Please design the front panel of a hand-cranked music box. It closes the case between the two side walls and carries the front edge of the lid. The customer burns ornament into its outer face.

Heights are from the table, widths from the middle of the panel. The side walls are 4 mm thick, 57 mm apart inside and 65 mm outside. Near their front edges they have through slots 4 mm deep from the edge, at heights of 4 to 8, 12 to 16, 20 to 24 and 28 to 32 mm. The floor is 4 mm thick and lies on the table. Its four tabs, each 9 mm wide, come forward 4 mm at ±6.5 and ±19.5 mm. The closed lid's underside is at 34 mm.

The load is only the lid and a steadying hand. Yearly need: 100,000, for dry indoor use.

Burnt ornament calls for wood, and the load is small, so this is 4 mm plywood, laser-cut in one pass with no further work. The thickness matches the depth of the side slots and of the floor's tabs, which leaves the joints flush outside.

The panel is 57 mm wide between the sides and 34 mm high, so the lid rests directly on its top edge. Four fingers at each end reach out to 65 mm. They are 3.8 mm high in 4 mm slots, which leaves 0.2 mm for glue.

Along the bottom, four notches 9.2 mm wide and 4 mm high take the floor's tabs with the same play. The fingers and notches locate the wall both ways while the glue sets, so it needs no separate fastener.

The part in CadQuery (millimetres):

```python
"""Front wall, drawn lying flat: Y is the height from the table, and the outer face is on top."""

import cadquery as cq

WIDTH = 65
HEIGHT = 38
PLY = 4
FINGER, FINGERS, GLUE_PLAY = 4, 4, 0.2
LONG_TAB, LONG_TAB_PITCH, TABS = 9, 13, 4
UPWARD = (True, False, False)
height = HEIGHT - PLY

fingers = (
    cq.Workplane("XY", origin=(0, (FINGERS + 0.5) * FINGER, 0))
    .rarray(1, 2 * FINGER, 1, FINGERS)
    .rect(WIDTH, FINGER - GLUE_PLAY)
    .extrude(PLY)
)
slots = (
    cq.Workplane("XY")
    .rarray(LONG_TAB_PITCH, 1, TABS, 1)
    .box(LONG_TAB + GLUE_PLAY, PLY, PLY, centered=UPWARD)
)

wall = (
    cq.Workplane("XY")
    .box(WIDTH - 2 * PLY, height, PLY, centered=UPWARD)
    .union(fingers)
    .cut(slots)
)

result = wall
```
